Suspension links on a small rover swing through 23 degrees on plain plastic bushes. One pivot has to serve both ends of every link, 6,400 a year.

- Bush bore is 8 mm. Link and bush flange together are 6.6 mm thick and must stay free when the pivot is tight.
- At the inner end, the pivot stands on a steel spacer 5 mm long with a 5.2 mm bore. Behind it is a profile slot 6.2 mm deep with an M5 nut. A 5.1 mm hole in the slot's floor, ending 9.5 mm below the profile's face, must set the pivot's height.
- At the outer end, it goes into an M5 thread through 6 mm of aluminium, with a thin nut 2.5 mm high behind.
- Radial load is up to 200 N, at the bush.
- The head has room 18 mm across and 6 mm high.
- Dusty indoor air, no lubrication.

A shoulder screw makes the journal and the fastening one piece. The journal is 7.97 mm across for the 8 mm bush, and 8 mm long against the 6.6 mm stack, so tightening never grips the link.

The M5 thread part is 13 mm long. Spacer and slot take 5 + 6.2 = 11.2 mm, so the tip enters the locating hole by 1.8 mm. The same length passes through the 6 mm aluminium and its thin nut.

If the clamp slackens, 200 N acts about 8 mm from the profile's face and bends the 4.0 mm thread core to some 250 MPa. Class 10.9 steel yields at 940.

At 6,400 a year a heading tool pays. The blank is headed, its thread rolled, then hardened; the journal is ground because it runs dry in plastic. The domed head is 11.5 mm across, wider than the bush's bore, and 3.5 mm high, with a 4 mm hexagon socket.

CAD program (build123d, mm):

```python
"""Pivot screw."""

from build123d import *

PITCH = {2.5: 0.45, 3: 0.5, 4: 0.7, 5: 0.8, 6: 1}
RELIEF_L, RELIEF_DEEP = 1.5, 1.4  # a thread's relief under a shoulder, in pitches: its length, and how far its diameter is under the thread's
PIVOT_D, PIVOT_L, PIVOT_THREAD_L, PIVOT_HEAD_D, PIVOT_HEAD_H, PIVOT_KEY, PIVOT_SOCKET = 7.97, 8, 13, 11.5, 3.5, 4, 2.5
PIVOT_SCREW = (PIVOT_HEAD_D, PIVOT_HEAD_H, PIVOT_KEY, PIVOT_SOCKET, PIVOT_D, PIVOT_L, 5, PIVOT_THREAD_L)  # M5, class 10.9; the journal is ground to h9


def turned(*points):
    """Half the section of a round piece, from (radius, z) points."""
    with BuildSketch(Plane.XZ) as half:
        with BuildLine():
            Polyline(*points, close=True)
        make_face()
    return half.sketch


def hexagon(flats, z):
    with BuildSketch(Plane.XY.offset(z)) as flat:
        RegularPolygon(flats / 2, 6, major_radius=False)
    return flat.sketch


def domed_screw(head_d, head_h, key, socket, journal_d, journal_l, thread, thread_l):
    """A headed shoulder screw with a hexagon socket; its head bears on z = 0."""
    tip, start, neck = -journal_l - thread_l, -journal_l - RELIEF_L * PITCH[thread], (thread - RELIEF_DEEP * PITCH[thread]) / 2
    with BuildPart() as screw:
        revolve(turned((0, head_h), (head_d / 2, head_h), (head_d / 2, 0), (journal_d / 2, 0), (journal_d / 2, -journal_l), (neck, -journal_l), (neck, start),
                       (thread / 2, start), (thread / 2, tip + 0.5), (thread / 2 - 0.5, tip), (0, tip)))
        fillet(screw.edges().filter_by(GeomType.CIRCLE).group_by(Axis.Z)[-1], head_d / 5)
        extrude(hexagon(key, head_h), amount=-socket, mode=Mode.SUBTRACT)
    return screw.part


result = domed_screw(*PIVOT_SCREW)
```
